Right wall of an open rack for thirteen 380 x 1.5 mm steel frames; 600 a year. Datum: x inward from its outer face, y rearward from mid-depth, z up from the seat.

- Frames: centred x195, undersides z32 to z152, pitch 10, side play 3; may arrive 1 low.
- Seat: y−107 to y193. Top edge: z182.
- Top plate: face x12, M4 y±29 z175.
- Two 8 mm bars: ends x10, M4 y−29/186 z19.
- 5 mm cover: edge x5.25, underside z162.5, M4 clamps x7 y−98/184.
- 12 mm stop rod, 132 long: flat x3.5, y88 z95, M3 z45/145.
- Hexagon spacers, 5.5: M3 y187.5, same heights.
- Gate, 3 mm wire: pivot x5 y−154, arms 42.5 at z10/181, drops 5, locks stowed and 51° inward; 6.7 collar, spring floor z160.
- Stacking pins: 4 mm shanks x6 y−37/127; matching 5 x 4 heads enter the foot.

Lift 180 N. Damp, 60 °C.

Thirteen parallel slots over the full depth suit an extrusion in 6061-T6, finish-milled where frames and neighbours touch, then anodised against damp and wear.

The wall is 12 mm thick with slot roots at x3.5, which gives the frame its 3 mm of play. Slots are 7 mm high at the mouth and leave 3 mm ribs. Each ledge starts with a ramp, 2 mm down over 16 mm, for frames that arrive low.

The front 86 mm is stepped 8 mm at top and bottom, to make room for the gate's arms. Under it, locking grooves 3.5 mm deep release the wire within its 5 mm drop. The stowed upright gets a groove 2.8 mm deep. That leaves 0.7 mm behind the slot roots and the wire 0.2 mm proud.

The ribs are cut through to the root plane for the stop rod, so its flat seats on solid wall. The foot's rebate is 4.5 mm high, so the edge carries a stack and the 4 mm pins only locate it.

The part in build123d (millimetres):

```python
"""Right side plate. Origin: on the outer face, at the foot, half way back; x runs outward, so the brief's x are negative here."""

from math import asin, atan2, degrees, sqrt
from build123d import *

WIDTH, DEPTH, HEIGHT = 390, 386, 182
FRONT = -DEPTH / 2
SLOTS, PITCH, FIRST_LEDGE = 13, 10, 32
SLOT_MOUTH, SLOT_ROOT, RIB_CHAMFER = 7, 6, 0.5
LEDGES = range(FIRST_LEDGE, FIRST_LEDGE + SLOTS * PITCH, PITCH)
RAMP_L, RAMP_DROP = 16, 2  # lifts a frame that comes in low onto its ledge
ROOT_SPAN, RIB_SPAN, FOOT_SPAN = 383, 366, 366.5
PLATE, WALL, FOOT = [(WIDTH - span) / 2 for span in (RIB_SPAN, ROOT_SPAN, FOOT_SPAN)]
NOSE_L, NOSE_STEP, NOSE_BEVEL = 86, 8, 6
SHOULDER_Y, NOSE_TOP = FRONT + NOSE_L, HEIGHT - NOSE_STEP
M3_CLEAR = 3.4
M3_COUNTERSINK = 6.72
M4, M4_CLEAR, M4_COUNTERBORE, M4_SUNK = 4, 4.5, 8, 4.5
PIN_YS = (-37, 127)
PIN_HOLE = 4
PIN_HOLE_DEPTH = 8
REBATE_R, REBATE_H = 2.75, 4.5
BAR_L = 370
BAR_Z = 19
BAR_GROOVE = 8.3
BAR_SCREW_YS = (-29, 186)
BAR_WALL = (WIDTH - BAR_L) / 2
TOP_Z = 175
TOP_SCREW_YS = (-29, 29)
COVER_Z = 162.5
COVER_GROOVE, COVER_WALL = 5.5, 4.5
COVER_SCREW_YS, COVER_SCREW_IN, COVER_SCREW_MOUTH = (-98, 184), 7, 6
COVER_SCREW_SUNK = 6
RAIL_Z = COVER_Z + COVER_GROOVE  # underside of the side plates' top rails
REAR_SCREW_Y, SMALL_SCREW_ZS = 187.5, (45, 145)
ROD_Y = 88
ROD_Z = 95
ROD_D, ROD_FLAT = 12, 5  # round, with a flat this far from its axis to sit on
ROD_X = ROOT_SPAN / 2 - ROD_FLAT
ROD_POCKET_W, ROD_POCKET_L, ROD_POCKET_R = 12.4, 142, 3
FRAME_D = 400
FRAME_Y = ROD_Y - sqrt(((FRAME_D + ROD_D) / 2) ** 2 - ROD_X**2)  # against both stop rods
WIRE, GATE_IN, GATE_Y, GATE_ARM = 3, 5, -154, 42.5
GATE_X = WIDTH / 2 - GATE_IN
GATE_GROOVE, GATE_RELIEF_L = 7, 22
GATE_GROOVE_DEPTH = 2.8  # the stowed wire stands 0.2 proud, to leave a floor behind the slots
LOCK_W = 3.2
LOCK_DEPTH = 3.5
LOWER_BORE = 3.2
LOWER_BORE_DEPTH = 17
LOWER_MOUTH = 8
BEND_ROOM_DEPTH, BEND_SLOT_L = 6, 3  # the grooves are deeper at the wire's bends
BEND_ROOM_D, BEND_ROOM_AT = 5.6, GATE_ARM - 2
UPPER_BORE, SPRING_Z = 7, 160  # blind, in the top rib: its floor seats the spring and stops the wire's end
STOWED = degrees(asin((GATE_IN - GATE_GROOVE_DEPTH + WIRE / 2) / GATE_ARM))
SHUT = 360 - degrees(atan2(GATE_X, FRAME_Y - GATE_Y))


def side_section(stock=0):
    """Corners (x, z) of the side extrusion; stock is left on both edges, the ledges and the grooves' flanks."""
    low, high = BAR_Z - BAR_GROOVE / 2 + stock, BAR_Z + BAR_GROOVE / 2 - stock
    corners = [(0, -stock), (-FOOT, -stock), (-FOOT, low), (-BAR_WALL - stock, low),
               (-BAR_WALL - stock, high), (-PLATE, high)]
    for z in LEDGES:
        corners += [(-PLATE, z + stock - RIB_CHAMFER), (RIB_CHAMFER - PLATE, z + stock),
                    (-WALL, z + stock), (-WALL, z + SLOT_ROOT),
                    (RIB_CHAMFER - PLATE, z + SLOT_MOUTH), (-PLATE, z + SLOT_MOUTH + RIB_CHAMFER)]
    low, high, top = COVER_Z + stock, RAIL_Z - stock, HEIGHT + stock
    return corners + [(-PLATE, low), (-COVER_WALL, low), (-COVER_WALL, high), (-PLATE, high), (-PLATE, top), (0, top)]


with BuildPart() as plate:
    with BuildSketch(Plane.XZ):
        Polygon(*side_section()[::-1], align=None)
    extrude(amount=DEPTH / 2, both=True)
    # nose: stepped at top and bottom, bevelled to lead the frames in
    with Locations((0, FRONT, 0), (0, FRONT, HEIGHT)):
        Box(2 * PLATE, 2 * NOSE_L, 2 * NOSE_STEP, mode=Mode.SUBTRACT)
    with BuildSketch():
        with Locations((-PLATE, FRONT)):
            RegularPolygon(NOSE_BEVEL, 4)
    extrude(amount=HEIGHT, mode=Mode.SUBTRACT)
    with BuildSketch(Plane.YZ.offset(-WALL)):
        with Locations(*[(FRONT, z) for z in LEDGES]):
            Polygon((0, -RAMP_DROP), (RAMP_L, 0), (0, 0), align=None)
    extrude(amount=-PLATE, mode=Mode.SUBTRACT)
    # groove for the stowed gate
    with BuildSketch(Plane.YZ):
        with Locations((SHOULDER_Y, NOSE_STEP)):
            Rectangle(GATE_GROOVE, HEIGHT, align=(Align.MAX, Align.MIN))
            SlotOverall(GATE_RELIEF_L, GATE_GROOVE, align=(Align.MAX, Align.CENTER))
    extrude(amount=-GATE_GROOVE_DEPTH, mode=Mode.SUBTRACT)
    # pocket for the stop rod
    with BuildSketch(Plane.YZ.offset(-WALL)):
        with Locations((ROD_Y, ROD_Z)):
            RectangleRounded(ROD_POCKET_W, ROD_POCKET_L, ROD_POCKET_R)
    extrude(amount=-PLATE, mode=Mode.SUBTRACT)
    # stacking rebate, open to the inside
    with BuildSketch():
        with Locations((-PLATE, sum(PIN_YS) / 2)):
            RectangleRounded(PLATE + 2 * REBATE_R, PIN_YS[1] - PIN_YS[0] + 2 * REBATE_R, REBATE_R)
    extrude(amount=REBATE_H, mode=Mode.SUBTRACT)
    # screw holes in the outer face
    with Locations(Plane.YZ):
        with Locations(*[(y, TOP_Z) for y in TOP_SCREW_YS], *[(y, BAR_Z) for y in BAR_SCREW_YS]):
            CounterBoreHole(M4_CLEAR / 2, M4_COUNTERBORE / 2, M4_SUNK, PLATE)
        with Locations(*[(y, z) for y in (ROD_Y, REAR_SCREW_Y) for z in SMALL_SCREW_ZS]):
            CounterSinkHole(M3_CLEAR / 2, M3_COUNTERSINK / 2, PLATE, 90)
    # top edge: stacking pins and cover screws
    with Locations(*[(-PLATE / 2, y, HEIGHT) for y in PIN_YS]):
        Hole(PIN_HOLE / 2, PIN_HOLE_DEPTH)
    with Locations(*[(-COVER_SCREW_IN, y, HEIGHT) for y in COVER_SCREW_YS]):
        CounterBoreHole(M4 / 2, COVER_SCREW_MOUTH / 2, COVER_SCREW_SUNK, HEIGHT - RAIL_Z)
    # gate bores and locking grooves
    with Locations((-GATE_IN, GATE_Y, NOSE_TOP)):
        Hole(UPPER_BORE / 2, NOSE_TOP - SPRING_Z)
    with Locations(Plane((-GATE_IN, GATE_Y, NOSE_STEP), z_dir=(0, 0, -1))):
        CounterSinkHole(LOWER_BORE / 2, LOWER_MOUTH / 2, LOWER_BORE_DEPTH, 90)
    stowed, shut = [Location((-GATE_IN, GATE_Y), -bearing) for bearing in (STOWED, SHUT)]
    for length, depth in ((BEND_ROOM_AT, LOCK_DEPTH), (BEND_SLOT_L, BEND_ROOM_DEPTH)):
        with BuildSketch(Plane.XY.offset(NOSE_STEP)):
            with Locations(stowed, shut):
                SlotCenterPoint((0, length / 2), (0, length), LOCK_W)
        extrude(amount=depth, mode=Mode.SUBTRACT)
    with Locations(stowed * Pos(0, BEND_ROOM_AT, NOSE_STEP)):
        Hole(BEND_ROOM_D / 2, BEND_ROOM_DEPTH)

result = plate.part
```
